A toy quadcopter with a camera under its belly needs something to stand on. Two of these run fore and aft, one each side, 25 mm from the middle.

Take the joint of the body's shells as height zero, and the middle of the aircraft's length as y = 0. The body offers each skid two round pads, 5.6 mm across, at y = ±31 mm and facing down at −12.8 mm. Each has a pilot for a 1.4 x 5 mm screw, driven from below. The camera's lens holder comes down to −37.5 mm when tilted and must not touch a flat floor. The floor may be no lower than −50 mm.

Each skid carries half of a 105 g aircraft, 0.5 N, and the knocks of clumsy landings on hard ground. We need 400,000 a year.

Half the aircraft's weight is nothing; the knocks decide. A slender bow of polypropylene gives on a hard landing.

The bow drops from one pad to −40 mm, runs along the floor and rises to the other pad. That leaves 2.5 mm under the tilted lens on a flat floor, though a stone can still reach it. The legs lean inward by 4 mm on the way down, and every bend is rounded, by 5 mm at the floor.

The section is an oval, 4 mm across the aircraft and 2.2 mm thick, so the bow flexes up and down more easily than sideways.

At each end a 5.6 mm disc matches the body's pad. Its screw clamps a 1 mm floor, with the head sunk in a counterbore. The mould parts along the bow's own curve, so the piece needs no slides, and both sides of the aircraft take the same skid.

The model, in build123d:

```python
"""Skid."""

import math
from build123d import *

RIM = 40  # joint of the shells above the floor
DRAFT = 1
CLEAR = 1.7
HEAD_ROOM = 3
FLOOR = 1
SKID_Y = 31
SKID_Z = -12.8
SKID_SECTION = (4, 2.2)


def discs(d, *centres):
    with BuildSketch() as sketch:
        with Locations(*(centres or [(0, 0)])):
            Circle(d / 2)
    return sketch.sketch


def outline(plane, *points):
    with BuildSketch(plane) as sketch:
        with BuildLine():
            Polyline(*points, close=True)
        make_face()
    return sketch.sketch


def drafted(sketch, z0, z1, angle=DRAFT):
    """The sketch extruded from z0 up or down to z1, narrowing by the draft."""
    with BuildPart() as feature:
        extrude(sketch, abs(z1 - z0), dir=(0, 0, 1), taper=angle)
        if z1 < z0:
            mirror(about=Plane.XY, mode=Mode.REPLACE)
    return feature.part.moved(Location((0, 0, z0)))


def turned(points, *centres):
    """A half section of (radius, z) points revolved about an upright axis at each centre."""
    with BuildPart() as one:
        revolve(outline(Plane.XZ, *points), Axis.Z)
    return [one.part.moved(Location((*at, 0))) for at in centres or [(0, 0)]]


def lean(height, angle=DRAFT):
    return abs(height) * math.tan(math.radians(angle))


def counterbores(join, mouth, *centres):
    """Clearance hole and room for the head of a screw that clamps a floor against the height join."""
    way = math.copysign(1, mouth - join)
    seat = join + way * FLOOR
    return turned([(0, join - way * 0.01), (CLEAR / 2, join - way * 0.01), (CLEAR / 2, seat), (HEAD_ROOM / 2, seat), (HEAD_ROOM / 2 + lean(mouth - seat), mouth), (0, mouth)], *centres)


def skid_path():
    thick = SKID_SECTION[1]
    top, bottom = SKID_Z - 0.2 - thick / 2, thick / 2 - RIM
    with BuildLine(Plane.YZ) as path:
        FilletPolyline((1 - SKID_Y, top), (4 - SKID_Y, top), (8 - SKID_Y, bottom), (SKID_Y - 8, bottom), (SKID_Y - 4, top), (SKID_Y - 1, top), radius=(2.2, 5, 5, 2.2))
    return path.wire()


path, ends = skid_path(), [(0, SKID_Y), (0, -SKID_Y)]
with BuildPart() as skid:
    with BuildSketch(Plane(path @ 0, x_dir=(0, 0, 1), z_dir=path % 0)):
        Ellipse(SKID_SECTION[1] / 2, SKID_SECTION[0] / 2)
    sweep(path=path)
    add(drafted(discs(5.6, *ends), SKID_Z, SKID_Z - 2.6, 0))
    add(counterbores(SKID_Z, SKID_Z - 2.7, *ends), mode=Mode.SUBTRACT)

result = skid.part
```
